- This part takes the arc from an open contact arm and leads it to the top of a stack of steel splitter plates.
- Datum: u from the breaker's lower end, h from the panel, x from the pole's centre line.
- The open arm is 5 mm wide. Its rounded nose stops at about u = 125, h = 60.
- The plates are 1.5 mm apart. The top one's upper face is at h = 79.5, and the last gap should match the others.
- The upper plates have notches at least 9.2 mm wide, in which a conductor may stand at u = 128.
- Two fibre cheeks, 2 mm thick and 24 mm apart, each have a slot of 10.3 × 1.65 mm centred at u = 137.5, h = 81.75.
- The room's walls are 15.5 mm from the centre line; a vent plate stands at u = 146.6.
- It meets hot gas and arcs from faults of up to 20 kA.
- Quantity: 100,000 a year.

The arc has to jump from the arm to this part and then climb, so the runner is a plate on top of the stack with a leg hanging down to the arm.

- **Leg:** it ends at h = 61, about 2.8 mm from the open arm's nose. At 5 mm wide it stands in the plates' notches with about 2 mm of air on each side, so the arc isn't shorted to a plate there.
- **Plate:** it is 24 mm wide and fills the space between the cheeks. Its underside is at h = 81, which makes the last gap 1.5 mm, like those between the plates.
- **Tabs:** a 10 mm tab on each side passes through the cheek and is staked over by 0.7 mm, still clear of the room's wall.
- **Making:** it is stamped from 1.5 mm DC01 steel and nickel plated against rust. The inside bend radius equals the thickness. The wide plate starts just behind the bend, so only the 5 mm strip is bent.

CAD program (build123d, mm):

```python
"""Upper runner. X is the brief's u, Y its h and Z its x."""

from build123d import *

CHUTE_W = 24
CHEEK_T = 2
TAB_W = 10
HORN_TOE = (128.4, 61)
HORN_AT = (137.5, 81.75)
HORN_W = 5
STEEL = 1.5
HORN_FOLD = (Plane.XY, [HORN_TOE, (HORN_TOE[0], HORN_AT[1]), (HORN_AT[0] + 6.5, HORN_AT[1])], STEEL, 1.5)


def pane(w, l, *places, r=0):
    with BuildSketch() as s:
        with Locations(*places or [(0, 0)]):
            RectangleRounded(w, l, r) if r else Rectangle(w, l)
    return s.sketch


def pad(sketch, start, end, taper=0, plane=Plane.XY, mode=Mode.ADD):
    """Extrudes a sketch between two levels; a positive taper narrows it on the way."""
    way, level = plane.z_dir * (end - start), plane.offset(start)
    prisms = extrude(level * sketch, way.length, dir=way.normalized(), mode=Mode.PRIVATE).solids()
    if taper:
        prisms = [s.draft(s.faces().filter_by(plane, reverse=True), Plane(level.origin, z_dir=way), taper) for s in prisms]
    add(prisms, mode=mode)


def fold(section, start, end):
    plane, points, t, r = section
    with BuildSketch() as s:
        with BuildLine():
            FilletPolyline(*points, radius=r + t / 2)
        trace(line_width=t)
    pad(s.sketch, start, end, plane=plane)


def tabs(staked):
    """The tabs that pass through both cheeks, as blanked or as staked."""
    reach = CHUTE_W / 2 + CHEEK_T
    if staked:
        return pane(2 * reach, TAB_W) + pane(0.7, TAB_W + 1.4, (-reach - 0.35, 0), (reach + 0.35, 0))
    return pane(2 * reach + 1.6, TAB_W, r=0.6)


staked = True

level = Plane((*HORN_AT, 0), x_dir=(0, 0, 1), z_dir=(0, 1, 0))
with BuildPart() as p:
    fold(HORN_FOLD, -HORN_W / 2, HORN_W / 2)
    pad(pane(CHUTE_W, 13, r=0.8) + tabs(staked), -STEEL / 2, STEEL / 2, plane=level)

result = p.part
```
